Between a hot copper pot and its wooden grip stands a socket. Lengths run along the handle's axis from the pot's wall; the axis rises outward at 12.5°.

- Inner end: a copper plate on the wall has a collar with a 14 mm bore, whose mouth is at 5.6 mm. Behind, the bore opens in a 3.2 mm radius toward the wall, which the socket must not touch.
- Outer end: a grip with a tapered tenon, 5.5° a side and 13.3 mm across at 17 mm. The tenon starts at 16 mm, and the grip's shoulder is at 55 mm.
- A 2.5 mm nail crosses socket and tenon at 43 mm, 40° round from the underside.
- The hand may lift with 50 N at 120 mm.
- Water must not collect inside.
- Copper look; 1,000 a year.

The tenon's taper sets the form: a plain cone, wrapped from 1.5 mm copper sheet and butt-welded. The seam is at the side, where lifting bends it least.

The cone is 14 mm across at the collar's mouth and widens outward, so it cannot pass in. Its root is spread behind the collar to about 17 mm and filed 0.3 mm clear of the wall. The collar is thus locked from both sides before braze fills the joint.

Brazing leaves the copper soft, yielding near 70 MPa. At the mouth of the collar the lift gives 5,580 Nmm / 167 mm³ = 33 MPa.

A 3 mm hole in the underside at 10 mm drains the space behind the tenon; a few drops stay in the root and dry through it. The section there sees about 35 MPa. The outer mouth turns out by 40° to a smooth lip and ends at 51 mm, short of the grip's shoulder.

The part in CadQuery (millimetres):

```python
"""Socket."""

from math import cos, radians, sin, tan
import cadquery as cq

THIN = 0.8  # sheet of body, bottom, spout and lid
THICK = 1.5  # sheet of the socket
PLATE_T = 2  # sheet of the handle plate, which brazing leaves soft
GAP = 0.05  # room for solder in a lap
BODY_H = 192
NECK_R = 33
TAPER = 4.5
WIRE_D = 2  # wire in the rolled rim
WIRE_Z = BODY_H - THIN - WIRE_D / 2
HANDLE_Z, HANDLE_RISE = 104.5, 12.5
BOSS_BORE, BOSS_H, BOSS_BLEND = 14, 5.6, 1.2  # the collar round the socket, its height from the wall
SOCKET_L, SOCKET_TAPER = 51, 5.5  # a wrapped cone, which seats in the mouth of the plate's collar
SOCKET_CLEAR = 0.3  # its root is spread behind the collar and filed so far clear of the wall
DRAIN_AT, DRAIN_D = 10, 3  # drains and airs the room behind the tenon
SOCKET_LIP_R, SOCKET_LIP = 2.4, 40  # radius and angle of the turned-out mouth
NAIL_AT, NAIL_TURN = 43, -40
NAIL_HOLE = 2.6


def wall_r(z):
    """Outside radius of the straight part of the wall."""
    return NECK_R + (WIRE_Z - z) * tan(radians(TAPER))


def socket_r(length):
    """Outside radius of the socket's cone."""
    return BOSS_BORE / 2 + (length - BOSS_H) * tan(radians(SOCKET_TAPER))


def on_socket(turn, length):
    """A place on the socket, so many degrees from its underside, with its z pointing outward."""
    return cq.Location(cq.Vector(0, 0, 0), cq.Vector(0, 0, 1), turn) * cq.Location(
        cq.Vector(socket_r(length), 0, length), cq.Vector(0, 1, 0), 90 + SOCKET_TAPER
    )


HANDLE = cq.Location(cq.Vector(wall_r(HANDLE_Z), 0, HANDLE_Z), cq.Vector(0, 1, 0), 90 - HANDLE_RISE)
DRAIN, NAIL = on_socket(0, DRAIN_AT), on_socket(NAIL_TURN, NAIL_AT)


def wall_cone(out):
    """All that lies within a distance of the straight wall's outside, seen from the handle."""
    cone = cq.Solid.makeCone(wall_r(0) + out, wall_r(2 * BODY_H) + out, 2 * BODY_H)
    # the seam goes to the far side
    return cone.rotate(cq.Vector(0, 0, 0), cq.Vector(0, 0, 1), 180).moved(HANDLE.inverse)


def plate_form(out):
    """All that lies behind the handle plate's face that is so far out: the wall, and the collar."""
    boss = cq.Workplane("XY").workplane(offset=-BOSS_H).circle(BOSS_BORE / 2 + out).extrude(3 * BOSS_H)
    return (
        cq.Workplane(obj=wall_cone(GAP + out))
        .union(boss)
        .edges("not (%LINE or %CIRCLE)")
        .fillet(BOSS_BLEND + PLATE_T - out)
    )


def lip(radius, turn):
    """A point (r, z) of the turned-out mouth, so far from the centre of its bend."""
    start, length = radians(SOCKET_TAPER), SOCKET_L - SOCKET_LIP_R
    r = socket_r(length) + SOCKET_LIP_R * cos(start)
    z = length - SOCKET_LIP_R * sin(start)
    angle = radians(SOCKET_TAPER + turn)
    return r - radius * cos(angle), z + radius * sin(angle)


# it follows the collar round its bend
above_collar = cq.Workplane("XY").workplane(offset=BOSS_H).circle(BOSS_BORE).extrude(3 * BOSS_H)
root = (
    plate_form(-GAP)
    .cut(plate_form(-GAP - THICK))
    .cut(cq.Workplane(obj=wall_cone(SOCKET_CLEAR)))
    .cut(above_collar)
)

inner_r = SOCKET_LIP_R + THICK
socket = (
    cq.Workplane("XZ")
    .moveTo(socket_r(BOSS_H), BOSS_H)
    .lineTo(*lip(SOCKET_LIP_R, 0))
    .threePointArc(lip(SOCKET_LIP_R, SOCKET_LIP / 2), lip(SOCKET_LIP_R, SOCKET_LIP))
    .lineTo(*lip(inner_r, SOCKET_LIP))
    .threePointArc(lip(inner_r, SOCKET_LIP / 2), lip(inner_r, 0))
    .lineTo(socket_r(BOSS_H) - THICK / cos(radians(SOCKET_TAPER)), BOSS_H)
    .close()
    .revolve(360, (0, 0, 0), (0, 1, 0))
    .rotate((0, 0, 0), (0, 0, 1), 180)
    .union(root)
)

drain = cq.Workplane(cq.Plane(DRAIN)).circle(DRAIN_D / 2).extrude(2 * THICK, both=True)
nail = cq.Workplane(cq.Plane(NAIL)).circle(NAIL_HOLE / 2).extrude(SOCKET_L, both=True)

result = socket.cut(drain).cut(nail)
```
